Please design the layer that the sitter feels on each seat pad of a wearable seat. The pad's face is flat, 116 mm wide and 176 mm high, with corners of 57 mm radius below and 50 mm above. In the middle of its top edge is a notch 33 mm wide and 10 mm deep, where a hanging strap passes; keep that free. Inside the rim a thin cover sheet lies flush with it and hides screw heads. Nothing else holds that sheet down, so your layer must.

Each pad takes 736 N from a clothed thigh, double for a moment, about 100 times a day, in rain and sweat. There are two pads a set and 20,000 sets a year.

Over roughly 17,500 mm² of pad, 736 N averages 42 kPa, so a thin firm foam is enough. I use 4 mm EVA foam with an adhesive back. It sticks to both the rim and the cover sheet, so it holds the sheet without another fastener, and it has no holes through which screws could be felt.

A flat piece of constant thickness suits a cutting die: one stroke gives the whole outline. The edge stays 0.5 mm inside the pad's rim, so that a slightly misplaced facing does not overhang and peel. The notch is cut 0.75 mm wider on each side than the pad's, to keep the strap off the foam's edge, and its outer corners are rounded by 1 mm.

The model, in CadQuery:

```python
"""Pad facing."""

import cadquery as cq

LEAD_IN = 0.5
PAD_W, PAD_Z = 116, (87, 263)
PAD_CORNERS = (57, 50)  # below, above
HANGER_NOTCH = (33, 253)
FACING_T, FACING_INSET = 4, 0.5  # self-adhesive foam, stuck over the cover sheet and the rim


def oblong(width, ys):
    return cq.Workplane("XY", origin=(0, ys[0], 0)).box(
        width, ys[1] - ys[0], FACING_T, centered=(True, False, False)
    )


def pad_outline(inset):
    return (
        oblong(PAD_W - 2 * inset, (PAD_Z[0] + inset, PAD_Z[1] - inset))
        .edges("|Z").edges("<Y").fillet(PAD_CORNERS[0] - inset)
        .edges("|Z").edges(">Y").fillet(PAD_CORNERS[1] - inset)
    )


def hanger_notch(more=0):
    return (
        oblong(HANGER_NOTCH[0] + 2 * more, (HANGER_NOTCH[1] - more, PAD_Z[1] + 10))
        .edges("|Z").fillet(1.5 + more)
    )


def make_pad_facing():
    return (
        pad_outline(FACING_INSET)
        .cut(hanger_notch(FACING_INSET / 2 + LEAD_IN))
        .edges("|Z").edges(">Y").fillet(1)
    )


result = make_pad_facing()
```
